The suction frame of a lifting manipulator hangs on one upright, which you are to design. Datum: the point where the upright's centre line meets that of the horizontal beam.

The beam is 60 x 60 x 5 mm steel box section and starts at this corner. At the top, the upright ends against the underside of a round steel flange, 455 mm up. The flange is 124 mm across, with a 50.5 mm bore and six M8 screws on a 106 mm circle, under 16 mm washers that need a hex key's room.

Five air tubes, a 17 mm bundle, come down through the bore and leave sideways, square to the beam, 370 mm up. They pass a grommet made for a 25 mm hole.

The 80 kg load hangs 943 mm out along the beam; with the frame's weight allow 1 kN m of bending, 200 lifts a day. Indoors. 60 a year.

I use the beam's own section, 60 x 60 x 5 mm in S355, so the corner becomes a plain 45 degree mitre with matching walls all round the weld. The saw does nearly all the work: one square cut at the top, one mitre below, 485 mm along the outer side.

Bending is the same over the whole height. With a section modulus of 16.8 cm³, 1 kN m makes 60 MPa, and the 80 kg alone adds 44 MPa at each lift. That is modest for the steel, but the welds at the flange and at the mitre both see it every time and have to be sound.

The tube is hollow, so the air tubes run inside. Their 25 mm hole is in a side wall, centred where bending stress is nil, and costs almost no strength. At 60 mm square the tube also stays about 8 mm clear of the nearest washers.

The model, in build123d:

```python
"""Drop tube. The origin is where its centre line meets the beam's; TOOL_Z, BEAM_Z and DROP_WAY_Z count from a level 555 above it."""

import math
from build123d import *

DRILL_POINT = 118
GROMMET_HOLE = 25
TOOL_Z = -88
TOOL_FLANGE_T = 12
BEAM_W = 60
BEAM_WALL = 5
BEAM_Z = -555
DROP_Z = TOOL_Z - TOOL_FLANGE_T
DROP_WAY_Z = -185  # in the far wall
SHEET = 1.5


def box_section(plane, wide, high, wall):
    """Section of a cold-formed hollow section, EN 10219."""
    with BuildSketch(plane) as section:
        RectangleRounded(wide, high, 2 * wall)
        RectangleRounded(wide - 2 * wall, high - 2 * wall, wall, mode=Mode.SUBTRACT)
    return section.sketch


class DrilledHole(BasePartObject):
    """A hole from the present location down, that ends in the drill's point; a thread is (diameter, depth)."""

    def __init__(self, d, depth, thread=None, flat=False):
        point = 0 if flat else d / 2 / math.tan(math.radians(DRILL_POINT / 2))
        mouth = [(thread[0], 2), (thread[0], -thread[1]), (d, -thread[1])] if thread else [(d, 2)]
        outline = Wire.make_polygon([(across / 2, 0, z) for across, z in [(0, 2), *mouth, (d, -depth), (0, -depth - point)]])
        super().__init__(Solid.revolve(Face(outline), 360, Axis.Z), mode=Mode.SUBTRACT)


def place(origin=(0, 0, 0), z=(0, 0, 1), x=None):
    """A place from its origin and the ways that its z and x point."""
    return Plane(origin, x_dir=x or ((0, 1, 0) if z[0] and not z[1] else (1, 0, 0)), z_dir=z).location


FAR = (0, 1, 0)


def point(frame, *xyz):
    return (frame * Pos(*xyz)).position


def mouth(at, port):
    """Not used for this part."""
    return at[0] + port[0], at[1] + port[1], SHEET + port[2]


with BuildPart() as tube:
    extrude(box_section(Plane.XY.offset(-BEAM_W), BEAM_W, BEAM_W, BEAM_WALL), amount=DROP_Z - BEAM_Z + BEAM_W)
    split(bisect_by=Plane((0, 0, 0), z_dir=(-1, 0, 1)))
    with Locations(place((0, BEAM_W / 2, DROP_WAY_Z - BEAM_Z), FAR)):
        DrilledHole(GROMMET_HOLE, BEAM_WALL + 2, flat=True)

result = tube.part
```
